- Two bed sections of a robot track meet end to end. This piece stands in the channel of an H beam at a section's end and ties it to its neighbour.
- Channel, from the web's face (x = 0) and the lower flange's inner face (z = 0): 56.75 mm deep, 98 mm high, root radius 12 mm.
- The mating piece on the next section touches it face to face.
- The milled rail seats on both sections must line up after every dismantling.
- Load: up to 35 kN of vertical shear when the carriage crosses the joint.
- A spanner must reach the joint from the beam's open side.
- Needed: 480 a year, 12 per track; eight of them sit at joints.

The joint must locate as well as hold, so it uses one M16 fitted bolt with a 17 mm shank. At 35 kN the shank sees 35,000 / 227 = 154 MPa in shear. The shank fills at least 13 mm of each 15 mm plate, so the hole's bearing stress is at most 35,000 / (17 x 13) = 158 MPa, which S235 carries.

The plate is laser-cut to 60 x 96 mm and reaches to 1 mm from each flange, so it can be welded on three sides. Its two inner corners have 13 mm radii to clear the beam's root. It stands 3.25 mm proud of the flanges. It needs that play in height: a beam may be rolled 2 mm under its nominal height, and a plate of the full 98 mm would then be 2 mm too high to go in. The 96 mm suit a nominal channel. Before plates are cut, the channels of the delivered beams are measured, and the lowest goes into the program as WEB_H, which keeps the plate 2 mm lower than that; the welds bridge the 1 mm left at each flange.

The hole lies 35 mm from the web and 30 mm below the top flange, with room for a ring spanner. It is not cut by laser. It is drilled and reamed through both lugs after welding, with the rail seats clamped in line, so the bolt brings back that alignment.

The part in CadQuery (millimetres):

```python
"""Splice lug, drawn lying flat: x runs outward from the web's face, y up from the lower flange's inner face (the brief's z), and z = 0 is the middle of its thickness."""

import cadquery as cq

HE_120_C = (130, 123, 9.5, 16)
ROOT_R = 12
BEAM_H, FLANGE_W, WEB_T, FLANGE_T = HE_120_C
WEB_H = BEAM_H - 2 * FLANGE_T  # nominal; the lowest channel measured on the delivered beams replaces it before plates are cut
CHANNEL_PLAY = 1  # at each flange, bridged by the weld
ROOT_CLEAR = ROOT_R + 1  # corners of the plates that stand in a beam's channel
SPLICE_W = 60
SPLICE_T = 15
SPLICE_HOLE = (35, 68)
SPLICE_FIT = 17


def channel_sketch(width):
    """A plate that stands in a beam's channel with play at both flanges, from the web outward."""
    return (
        cq.Sketch()
        .push([(width / 2, WEB_H / 2)])
        .rect(width, WEB_H - 2 * CHANNEL_PLAY)
        .reset()
        .vertices("<X")
        .fillet(ROOT_CLEAR)
        .reset()
    )


lug = (
    cq.Workplane("XY")
    .placeSketch(channel_sketch(SPLICE_W))
    .extrude(SPLICE_T / 2, both=True)
    .faces(">Z")
    .workplane(origin=(0, 0, 0))
    .pushPoints([SPLICE_HOLE])
    .hole(SPLICE_FIT)
)

result = lug
```
